Four batteries, 116 kg in all, stand on a 3 mm steel deck in the nose of a small field vehicle, and this crosspiece is the forward of two that hold the deck up. Counting forward from the rear crosspiece's centre line, the batteries' centre is at 134 mm and this piece's at 260 mm, while a chain cover's flange lies under the deck at both ends as far as 239 mm; the batteries cover 660 mm of the width, centrally. It ends on two upright steel side plates whose inner faces are 1,010 mm apart, with its top against the deck's underside, and it must stand jolts of three times the weight in damp surroundings, at 40 pieces a year.

The front crosspiece takes 134/260 of the batteries' weight, about 586 N, spread over the middle 660 mm. Between end plates 1,010 mm apart, that bends it with 293 N x 340 mm = 100 N m.

A 35 x 35 x 2 mm square tube in S235 has a section modulus near 2,600 mm³, so it sees 39 MPa standing and 116 MPa at three times the weight. It sags about 1 mm under the standing load, which the deck follows easily.

Square tube gives the deck a flat top to be welded to, and square-sawn ends that meet the side plates without preparation. Its rear face lies 17.5 mm behind its centre line, which leaves 3.5 mm to the chain cover's flange. It has no holes, so the whole job is one saw cut at each end, welding and paint.

The part in CadQuery (millimetres):

```python
"""Front bearer, the forward crosspiece. The origin is the tube's middle, 260 forward of the rear crosspiece's centre line; x is forward, y runs along the tube, z is up."""

import cadquery as cq

SIDE_Y = 513
PLATE_T = 8
POST = 35


def box_tube(plane, size, wall, length):
    outer = cq.Workplane(plane).rect(size, size).extrude(length / 2, both=True).edges("|Y").fillet(2 * wall)
    bore = cq.Workplane(plane).rect(size - 2 * wall, size - 2 * wall).extrude(length / 2, both=True).edges("|Y").fillet(wall)
    return outer.cut(bore)


half = SIDE_Y - PLATE_T

result = box_tube("XZ", POST, 2, 2 * half)
```
